Shaft for a 3,000 rpm servo motor. Zero is the output shoulder, in the flange plane; positive is rearward.

- Output end: 24 j6 x 50, key 8 x 7 x 32, M8 centre thread.
- Seal for 30 mm, lip near 2.
- Front bearing 30 x 55 x 13 at 10.5 to 23.5, fitted from the front.
- Rotor pack with 27.94 mm bore, 25.5 to 76.5, pressed on from the rear.
- Brake hub, 20 mm bore, 90 to 134.7, key 6 x 6 x 20.
- Shim ring 17 x 24 x 0.3 at 134.7 to 135, between brake hub and rear bearing; it sets the brake's air gap.
- Rear bearing 17 x 40 x 12 at 135 to 147, then tab washer and KM3 nut.
- Resolver rotor, 15 mm bore, 154.5 to 179, on a tolerance ring.
- A 12 mm socket turns the rear end, which may reach 200.
- Loads: 500 N across at -25, 200 N axially, 18 Nm peak; the brake holds 15 Nm.

Every diameter steps down from one 35 mm collar, 2 mm wide, between front bearing and rotor pack. Each part then slides on from its own end and meets a shoulder or, like the rear bearing, the part before it. The seal's track is 29.9 mm, just under the 30.01 mm journal, so the bearing passes over it freely.

The bearings' span of 124 mm gives a bending moment of 500 × 42 = 21 Nm at the front one. At the 19.4 mm groove ahead of the brake 8.6 Nm remain: 12 MPa of bending, with 10 MPa of torsion from the brake. The neighbours' bores settle the sizes, not strength.

I turn it from heat-treated 42CrMo4, which also allows the seal's track to be hardened; the fits are ground. Grooves at the shoulders let hubs and rings seat fully. The rear ends in a 12 mm hexagon from 184 to 194, where 15 Nm causes about 46 MPa.

CAD program (CadQuery, mm):

```python
"""Shaft."""

from math import radians, tan
import cadquery as cq

WALL = 4
LEAD_IN = 0.5
PITCH = {3: 0.5, 4: 0.7, 5: 0.8, 8: 1.25}
TAP_DRILL = {3: 2.5, 4: 3.3, 5: 4.2, 8: 6.8}
DRILL_POINT, TAP_RUN_OUT, MOUTH = 140, 2.5, 0.2
FRONT_L = 28
SEAL_TRACK_D = 29.9
SPRING_Z = 7.5
SPRING_H = 3
FRONT_BEARING, REAR_BEARING = (30, 55, 13), (17, 40, 12)  # 6006 and 6203, both with clearance C3: bore, outside, width
FRONT_BEARING_Z = SPRING_Z + SPRING_H
SHEET_T = 0.5
SHEETS = 92
STACK_Z, STACK_L = FRONT_L, SHEETS * SHEET_T
HOUSING_Z, HOUSING_L = STACK_Z + STACK_L, 62
REGISTER_DEPTH = 3
SHIELD_Z = HOUSING_Z + HOUSING_L - REGISTER_DEPTH
DISH_H = 19
SEAT_Z = DISH_H + WALL
OUTPUT_D, OUTPUT_L, OUTPUT_M, OUTPUT_TAP, OUTPUT_CENTRE = 24, 50, 8, 15, 12.2
OUTPUT_KEY, OUTPUT_KEY_Z, OUTPUT_KEY_DEPTH = (8, 7, 32), -25, 4  # DIN 6885 A
BRAKE_KEY, BRAKE_KEY_Z, BRAKE_KEY_DEPTH = (6, 6, 20), 106, 3.5  # DIN 6885 A
COLLAR_D = 35
CORE_SEAT_D = 28
WAIST_D = 26
BRAKE_SEAT_D, BRAKE_SEAT_Z, SEAT_PRESS = 20, 90, 0.01
RELIEF_W, RELIEF_DEPTH, KEY_PRESS = 2, 0.3, 0.03  # the keyways are P9
NUT_M = 17
NUT_RELIEF_D = 15.5
LOCK_TAB_W = 4
LOCK_SLOT_DEPTH = 1.5
RESOLVER_SEAT_D = 15
RESOLVER_PLAY = 0.03
GRIP_D = 13.5
GRIP_W = 10
GRIP_Z = 162
HEX_AF, HEX_BLANK, HEX_Z, HEX_L, HEX_M, HEX_TAP, HEX_CENTRE = 12, 14, 184, 10, 5, 12, 8.1  # takes a 12 mm socket
DISC_T = 2.5
BRAKE_SPIGOT = 2
GAP_SHIM = (17.1, 24, 0.3)  # DIN 988, 0.1 to 0.5 by gauge: sets the gap within 0.05, with the bearing's own play taken up rearward
REAR_BEARING_Z = SHIELD_Z + BRAKE_SPIGOT
SHIM_Z, LOCK_Z = REAR_BEARING_Z - GAP_SHIM[2], REAR_BEARING_Z + REAR_BEARING[2]
RESOLVER_Z = SHIELD_Z + SEAT_Z
SLEEVE_Z = RESOLVER_Z - 1.5


def slope(angle):
    return tan(radians(angle))


def drill_depth(size, depth):
    return depth + TAP_RUN_OUT * PITCH[size]


def drill_tip(d):
    return d / 2 / slope(DRILL_POINT / 2)


def revolved(*profile):
    """A round piece, from its half section through (radius, z)."""
    return cq.Workplane("XZ").polyline(profile).close().revolve(360, (0, 0), (0, 1))


def tapped_hole(size, depth):
    """A blind tapped hole with its chamfer and the drill's point, going down from z = 0."""
    r, core, floor = size / 2, TAP_DRILL[size] / 2, drill_depth(size, depth)
    return revolved((0, 0), (0, -floor - drill_tip(2 * core)), (core, -floor), (core, -depth), (r, -depth), (r, -MOUTH), (r + MOUTH, 0))


COLLAR_Z = FRONT_BEARING_Z + FRONT_BEARING[2]
CORE_SEAT_Z = STACK_Z - DISC_T
WAIST_Z = STACK_Z + STACK_L + DISC_T + 1.5
JOURNAL_Z = SHIM_Z - 1.2
SHAFT_END_Z = HEX_Z + HEX_L
LOCK_SLOT_Z = LOCK_Z - 1.7
SHAFT_STEPS = {
    "output": (OUTPUT_D, -OUTPUT_L, 0),
    "seal track": (SEAL_TRACK_D, 0, SPRING_Z),
    "front journal": (FRONT_BEARING[0] + SEAT_PRESS, SPRING_Z, COLLAR_Z),
    "collar": (COLLAR_D, COLLAR_Z, CORE_SEAT_Z),
    "core seat": (CORE_SEAT_D, CORE_SEAT_Z, WAIST_Z),
    "waist": (WAIST_D, WAIST_Z, BRAKE_SEAT_Z),
    "brake seat": (BRAKE_SEAT_D + 2 * SEAT_PRESS, BRAKE_SEAT_Z, JOURNAL_Z),
    "rear journal": (REAR_BEARING[0] + SEAT_PRESS, JOURNAL_Z, LOCK_Z - LEAD_IN),
    "thread": (NUT_M, LOCK_Z - LEAD_IN, SLEEVE_Z),
    "resolver seat": (RESOLVER_SEAT_D - RESOLVER_PLAY, SLEEVE_Z, HEX_Z),
    "hexagon": (HEX_BLANK, HEX_Z, SHAFT_END_Z),
}
SHAFT_GROOVES = {
    "output relief": (OUTPUT_D - 2 * RELIEF_DEPTH, -RELIEF_W, 0),  # lets a hub seat on the shoulder
    "front relief": (FRONT_BEARING[0] - 2 * RELIEF_DEPTH, COLLAR_Z - RELIEF_W, COLLAR_Z),
    "core relief": (CORE_SEAT_D - 2 * RELIEF_DEPTH, CORE_SEAT_Z, CORE_SEAT_Z + 1),
    "brake relief": (BRAKE_SEAT_D - 2 * RELIEF_DEPTH, BRAKE_SEAT_Z, BRAKE_SEAT_Z + RELIEF_W),
    "journal relief": (REAR_BEARING[0] - 2 * RELIEF_DEPTH, JOURNAL_Z, JOURNAL_Z + RELIEF_W / 2),
    "thread relief": (NUT_RELIEF_D, LOCK_Z - RELIEF_W, LOCK_Z - 0.2),  # under the bearing, so that the washer lies on full thread
    "sleeve relief": (RESOLVER_SEAT_D - 2 * RELIEF_DEPTH, SLEEVE_Z, SLEEVE_Z + RELIEF_W),
    "tolerance ring": (GRIP_D, GRIP_Z, GRIP_Z + GRIP_W),
}
SHAFT_CHAMFERS = {"output": 1, "seal track": 0.5, "front journal": 0.05, "core seat": 0.8, "waist": 0.3, "brake seat": 0.5, "rear journal": 0.1, "thread": 0.8, "resolver seat": 0.3, "hexagon": 1}


def keyway(d, z, key, depth, press=0):
    plane = cq.Plane(origin=(0, d / 2 - depth, z), xDir=(0, 0, 1), normal=(0, 1, 0))
    return cq.Workplane(plane).slot2D(key[2], key[0] - press).extrude(key[1])


def centre_hole(size, depth, mouth):
    """A tapped hole with a 60 degree centre, like DIN 332 D but shorter."""
    cone = revolved((0, 0), (0, -mouth / 2 / slope(30)), (mouth / 2, 0))
    return tapped_hole(size, depth).union(cone)


outline = [(0, -OUTPUT_L)]
for name, (d, start, end) in SHAFT_STEPS.items():
    r, c = d / 2, SHAFT_CHAMFERS.get(name, 0)
    if not c:
        outline += [(r, start), (r, end)]
    elif end <= COLLAR_Z:
        outline += [(r - c, start), (r, start + c), (r, end)]
    else:
        outline += [(r, start), (r, end - c), (r - c, end)]

shaft = revolved(*outline, (0, SHAFT_END_Z))
for d, start, end in SHAFT_GROOVES.values():
    shaft = shaft.cut(revolved((d / 2, start), (COLLAR_D, start), (COLLAR_D, end), (d / 2, end)))

hex_flats = (
    cq.Workplane("XY", origin=(0, 0, HEX_Z))
    .circle(HEX_BLANK)
    .polygon(6, HEX_AF, circumscribed=True)
    .extrude(HEX_L)
)
shaft = (
    shaft.cut(hex_flats)
    .cut(keyway(OUTPUT_D, OUTPUT_KEY_Z, OUTPUT_KEY, OUTPUT_KEY_DEPTH, KEY_PRESS))
    .cut(keyway(BRAKE_SEAT_D, BRAKE_KEY_Z, BRAKE_KEY, BRAKE_KEY_DEPTH, KEY_PRESS))
    .cut(keyway(NUT_M, (LOCK_SLOT_Z + HEX_Z + LOCK_TAB_W) / 2, (LOCK_TAB_W, 3, HEX_Z + LOCK_TAB_W - LOCK_SLOT_Z), LOCK_SLOT_DEPTH))
    .cut(centre_hole(HEX_M, HEX_TAP, HEX_CENTRE).translate((0, 0, SHAFT_END_Z)))
    .cut(centre_hole(OUTPUT_M, OUTPUT_TAP, OUTPUT_CENTRE).rotate((0, 0, 0), (1, 0, 0), 180).translate((0, 0, -OUTPUT_L)))
)

result = shaft
```
